In the column of a robot arm, a hardened 17-tooth pinion of module 1, 6 mm wide and 44.5 mm from the main axis, turns a 5 mm rod that works the gripper. This wheel joins the two, at up to 190 rpm and 0.29 Nm. Heights count down from the top of its teeth: the rod ends at 11.5 mm and has a flat, 2 mm from its axis, from 6.5 to 10 mm. A loose washer, 8 mm across, lies 1.5 mm above the teeth; the wheel must hold it and three other wheels up. The housing is 76.6 mm wide, and a deck 7 mm down has a 46 x 54 mm opening round the rod. It must come off for repairs. One is fitted per arm, 100 a year.

The centre distance gives 2 x 44.5 - 17 = 72 teeth and an outside of 74 mm, which clears the housing. Tooth force is only 0.29 Nm / 36 mm = 8 N, so wear against the hardened pinion decides the material: 16MnCr5, turned, hobbed and case-hardened. The face is 5 mm, inside the pinion's 6 mm.

A 12 mm hub reaches 6.5 mm below the teeth, through the deck's opening. Its M3 set screw, 8.25 mm down, meets the middle of the rod's flat. That carries the torque, holds the stack above and lets the wheel come off without heat.

On top, a 7.8 mm neck, 1.5 mm high, bears on the washer and keeps the teeth off the next wheel. Four windows leave 3.5 mm spokes, enough for this load.

The part in CadQuery (millimetres):

```python
"""Grip wheel."""

import math
import cadquery as cq

LEAD = 0.5  # lead-in of bores, seats and spigots
MODULE = 1
WHEEL_TEETH = 72
BACKLASH = 0.06
WHEEL_R = MODULE * (WHEEL_TEETH + 2) / 2
WHEEL_HUB, WHEEL_RIM_R, SPOKES, SPOKE_W = 3.5, 32, 4, 3.5


def polar(r, degrees):
    return r * math.cos(math.radians(degrees)), r * math.sin(math.radians(degrees))


def tooth_gap(module, teeth, backlash, face):
    """One gap of a 20 degree involute gear, on +X."""
    pitch, root = module * teeth / 2, module * (teeth / 2 - 1.25)
    base = pitch * math.cos(math.radians(20))
    high = pitch + 1.2 * module

    def involute(r):
        return math.sqrt(r * r / base / base - 1) - math.acos(base / r)

    flank = [polar(r, math.degrees((math.pi * module / 2 + backlash) / 2 / pitch + involute(r) - involute(pitch))) for r in (root, (2 * root + high) / 3, high)]
    other = [(x, -y) for x, y in flank]
    return (
        cq.Workplane("XY")
        .moveTo(*flank[0])
        .threePointArc(flank[1], flank[2])
        .lineTo(*other[2])
        .threePointArc(other[1], other[0])
        .close()
        .extrude(-face)
    )


def spoke_window(inner, outer, face):
    """One window between two spokes, which lie on +X and +Y."""
    side = SPOKE_W / 2
    near, far = math.sqrt(inner**2 - side**2), math.sqrt(outer**2 - side**2)
    return (
        cq.Workplane("XY")
        .moveTo(near, side)
        .lineTo(far, side)
        .threePointArc(polar(outer, 45), (side, far))
        .lineTo(side, near)
        .threePointArc(polar(inner, 45), (near, side))
        .close()
        .extrude(-face)
        .edges("|Z")
        .fillet(3.5)
    )


def ring_of(tool, count, start=0):
    """Copies of a tool, evenly spaced about the wheel's axis."""
    solid = tool.val()
    return cq.Compound.makeCompound(
        [solid.rotate(cq.Vector(0, 0, 0), cq.Vector(0, 0, 1), start + 360 * k / count) for k in range(count)]
    )


hub_l, neck_l, face, bore = 6.5, 1.5, 5, 5 / 2
hub, neck, bottom = bore + WHEEL_HUB, bore + 1.4, -face - hub_l

# The (radius, z) section of the wheel, its hub and its neck
blank = (
    cq.Workplane("XZ")
    .moveTo(bore + 0.3, bottom)
    .lineTo(hub - LEAD, bottom)
    .lineTo(hub, bottom + LEAD)
    .lineTo(hub, -face - 0.8)
    .tangentArcPoint((hub + 0.8, -face), relative=False)
    .lineTo(WHEEL_R, -face)
    .lineTo(WHEEL_R, 0)
    .lineTo(neck + 0.5, 0)
    .tangentArcPoint((neck, 0.5), relative=False)
    .lineTo(neck, neck_l - 0.2)
    .lineTo(neck - 0.2, neck_l)
    .lineTo(bore + 0.3, neck_l)
    .lineTo(bore, neck_l - 0.3)
    .lineTo(bore, bottom + 0.3)
    .close()
    .revolve(360, (0, 0), (0, 1))
)

gaps = ring_of(tooth_gap(MODULE, WHEEL_TEETH, BACKLASH, face), WHEEL_TEETH)
windows = ring_of(spoke_window(hub + 1, WHEEL_RIM_R, face), SPOKES, 45)
screw_hole = (
    cq.Workplane("YZ", origin=(hub, 0, bottom + hub_l / 2))
    .circle(3 / 2)
    .extrude(-(WHEEL_HUB + 1))
)

result = blank.cut(gaps).cut(windows).cut(screw_hole)
```
